- Six a year are needed, all alike, to fasten mid-size servos to the deck and shins of a walking robot, and to each other.
- The servo is 30 mm wide over its lugs, with M2.5 threads in both lug faces. Along its side the threads are 17 mm apart; across its tail they are also 17 mm apart. One piece should fit either place.
- Datum: the centre of the mounting face. Four M2.5 screws sit there on a 16 × 16 mm square, and the servo's screw line lies 6 mm above the face.
- Between the lugs, 23 mm is free for nuts. The lugs reach up to 3.6 mm from the screw line toward the mounting face. On the other side of that line, raised covers start 3.5 mm away, so nothing on the lug faces may reach 9.5 mm above the mounting face.
- Worst load: the servo's stall torque, 2.3 N m about the axis across the lugs, on a single frame.
- Indoor use, with a shock at every step.

Both sets of servo threads have a 17 mm pitch, so one U-shaped frame can hold the servo by its side or its tail. I cut it from 1.52 mm 5052-H32 sheet and bend it twice; this alloy takes an inside radius of one thickness.

The inside is 30.3 mm wide, 0.3 mm more than the servo, so it slips on and the screws draw the flanges in. The flanges are 9 mm high and 24 mm long, with holes 6 mm above the mounting face at ±8.5 mm. Two more holes at ±4.2 mm are spare.

At stall, 2.3 N m over 17 mm is 135 N, shared by two flanges. Each screw then bears on the sheet with 68 N / (2.5 × 1.52 mm²) = 18 MPa. The base is worked harder: each 68 N bends it over the 7.9 mm from flange to mounting screw, where half its length less a hole leaves 9.3 mm of sheet. That makes 6 × 68 N × 7.9 mm / (9.3 × 1.52² mm³) = 150 MPa, and the alloy yields at 193 MPa.

The flange holes come within 2 mm of the bend and would distort in bending, so they are drilled afterwards.

CAD program (FreeCAD, mm):

```python
"""Servo frame. Holds a medium servo by its side or by its tail."""

import math
import FreeCAD as App
import Part
from FreeCAD import Vector

clear = {2: 2.2, 2.5: 2.7, 3: 3.2, 4: 4.5, 5: 5.5}
fork_play = 0.3
grid = 8                        # mounting screws from the centre, each way
square = [(x, y) for x in (-grid, grid) for y in (-grid, grid)]
medium = {"ledge": 15, "tail_y": 8.5}
frame_t = 1.52
frame_length, frame_height, frame_hole_z = 24, 9, 6
frame_inside = 2 * medium["ledge"] + fork_play
frame_holes = (-medium["tail_y"], -4.2, 4.2, medium["tail_y"])      # along a flange; the inner two are spare


def channel(inside, height, t):
    """Section of a bent U that stands on z = 0."""
    inner = inside / 2
    outer = inner + t
    bend = inner - t            # centre of the bends, at z = 2 * t

    def line(x1, z1, x2, z2):
        return Part.LineSegment(Vector(x1, 0, z1), Vector(x2, 0, z2)).toShape()

    def corner(side, r):
        d = r * math.sqrt(0.5)
        return Part.Arc(Vector(side * (bend + r), 0, 2 * t),
                        Vector(side * (bend + d), 0, 2 * t - d),
                        Vector(side * bend, 0, 2 * t - r)).toShape()

    edges = [
        line(-outer, height, -outer, 2 * t),
        corner(-1, 2 * t),
        line(-bend, 0, bend, 0),
        corner(1, 2 * t),
        line(outer, 2 * t, outer, height),
        line(outer, height, inner, height),
        line(inner, height, inner, 2 * t),
        corner(1, t),
        line(bend, t, -bend, t),
        corner(-1, t),
        line(-inner, 2 * t, -inner, height),
        line(-inner, height, -outer, height),
    ]
    return Part.Face(Part.Wire(edges))


section = channel(frame_inside, frame_height, frame_t)
section.translate(Vector(0, -frame_length / 2, 0))
frame = section.extrude(Vector(0, frame_length, 0))

holes = [Part.makeCylinder(clear[2.5] / 2, frame_t + 2, Vector(x, y, -1)) for x, y in square]
frame_width = frame_inside + 2 * frame_t
holes += [Part.makeCylinder(clear[2.5] / 2, frame_width + 2,
                            Vector(-frame_width / 2 - 1, y, frame_hole_z), Vector(1, 0, 0))
          for y in frame_holes]
frame = frame.cut(Part.makeCompound(holes))

result = frame
Part.show(result)
```
